Each 10 kV line wire ends on a porcelain bushing that stands on a steel roof plate. We need the flange that holds the porcelain to that plate.

Heights are from the plate's top, radii from the bushing's axis. A 3 mm gasket lies on the plate, which has an 86 mm hole and two M8 threads, 68 either side of the axis. The screw washers are 18.4 across. The porcelain's neck is 80 in diameter; a collar of 98 begins at 40 and must be carried from below. Leave 4 mm all round the neck for cement, since fired porcelain varies. Along the line of the screws the plate is flat for only 240.

The wire pulls 500 N at a height of 262, square to the line of the screws. The flange stands in rain and frost, down to -45 °C, for the life of the station. The yearly need is 360.

The flange is a ring with two ears: the ring holds the cement and the ears take the screws. At 360 a year a pattern for sand casting pays, and a die would not. A356 casts well and stands outdoors without paint.

The bore is 88 mm, the neck plus 4 mm of cement a side. The hub rises to 40 mm above the plate, where the porcelain's collar sits on its rim. Its wall is 8 mm at the foot and 7 mm at the top, which gives the pattern its draft of 2°.

The base is 10 mm thick, about 183 mm long and 116 mm wide, so it fits the flat of the plate. The wire tips it over its long edge: 500 N x 262 mm / 58 mm = 2.3 kN, or 1.1 kN a screw. That bends an ear with about 14 MPa. The hub's fillet ends at a radius of 55 mm, clear of the washers.

Only the seat, the bore with its groove and the two 9 mm holes are machined.

A smooth bore would give the cement no key. When it is 30 °C warmer than when the cement set, the aluminium stands about 0.02 mm a side clear of it, and nothing but weight would then keep the porcelain from lifting. So the bore has a groove 2 mm deep and 6 mm wide, which the cement fills. It runs from 6 to 12 mm above the plate, where the metal is thickest, and leaves over 10 mm behind it.

The porcelain's neck needs a key too, since glaze is smooth. Its designer is asked to sand it from 5 to 38 mm above the plate, with grit of up to 1 mm fired into the glaze. Without that, the porcelain can still slip out of the cement.

The model, in FreeCAD:

```python
"""Wall bushing flange."""

from math import hypot, radians, sin, tan

import FreeCAD as App
import Part
from FreeCAD import Vector

FLANGE_TOP = 40
DRAFT = 2
NECK_D = 80
FLANGE_HOLES = 68
FLANGE_T = 10
GASKET_T = 3
CEMENT_T = 4
KEY_ZS, KEY_DEPTH = (6, 12), 2  # the groove that keys the cement
SIDES = (-1, 1)


def outline(points):
    """A closed wire in XY through points (u, v), or (u, v, radius) for a round corner."""
    corners = []
    for before, here, after in zip([points[-1], *points], points, [*points[1:], points[0]]):
        p = Vector(here[0], here[1], 0)
        if len(here) == 2:
            corners.append([p])
            continue
        a = (Vector(before[0], before[1], 0) - p).normalize()
        b = (Vector(after[0], after[1], 0) - p).normalize()
        half = a.getAngle(b) / 2
        radius = here[2]
        middle = (a + b).normalize()
        corners.append([p + a * (radius / tan(half)), p + middle * (radius / sin(half) - radius), p + b * (radius / tan(half))])
    edges = []
    for corner, following in zip(corners, [*corners[1:], corners[0]]):
        if len(corner) == 3:
            edges.append(Part.Arc(*corner).toShape())
        if (following[0] - corner[-1]).Length > 1e-6:
            edges.append(Part.LineSegment(corner[-1], following[0]).toShape())
    return Part.Wire(edges)


def turned(points):
    """Revolves an outline (radius, place along the axis) about z."""
    profile = outline(points).rotated(Vector(0, 0, 0), Vector(1, 0, 0), 90)
    return Part.Face(profile).revolve(Vector(0, 0, 0), Vector(0, 0, 1), 360)


FLANGE_RIM = [(105, 0, 16), (0, 68, 52), (-105, 0, 16), (0, -68, 52)]
FLANGE_SCREWS, FLANGE_SCREW_HOLE = [(s * FLANGE_HOLES, 0) for s in SIDES], 9
FLANGE_BORE = NECK_D + 2 * CEMENT_T


def flange_casting():
    hub, top = FLANGE_BORE / 2 + 8, GASKET_T + FLANGE_T

    # The draft moves every side of the rim inwards by the same inset
    inset = FLANGE_T * tan(radians(DRAFT))
    half_length, half_width = FLANGE_RIM[0][0], FLANGE_RIM[1][1]
    side = half_length * half_width / hypot(half_length, half_width)
    scale = 1 - inset / side
    top_rim = [(x * scale, y * scale, r - inset) for x, y, r in FLANGE_RIM]

    lower = outline(FLANGE_RIM).translated(Vector(0, 0, GASKET_T))
    upper = outline(top_rim).translated(Vector(0, 0, top))
    plate = Part.makeLoft([lower, upper], True, True)
    neck = turned([(0, GASKET_T), (hub + 4, GASKET_T), (hub + 4, top), (hub, top, 3), (hub - 1, FLANGE_TOP, 1.5), (0, FLANGE_TOP)])
    return plate.fuse(neck).removeSplitter()


holes = [Part.makeCylinder(FLANGE_SCREW_HOLE / 2, FLANGE_TOP, Vector(x, y, 0)) for x, y in FLANGE_SCREWS]
holes.append(Part.makeCylinder(FLANGE_BORE / 2, FLANGE_TOP + 1))
holes.append(Part.makeCylinder(FLANGE_BORE / 2 + KEY_DEPTH, KEY_ZS[1] - KEY_ZS[0], Vector(0, 0, KEY_ZS[0])))

result = flange_casting().cut(holes).removeSplitter()
Part.show(result)
```
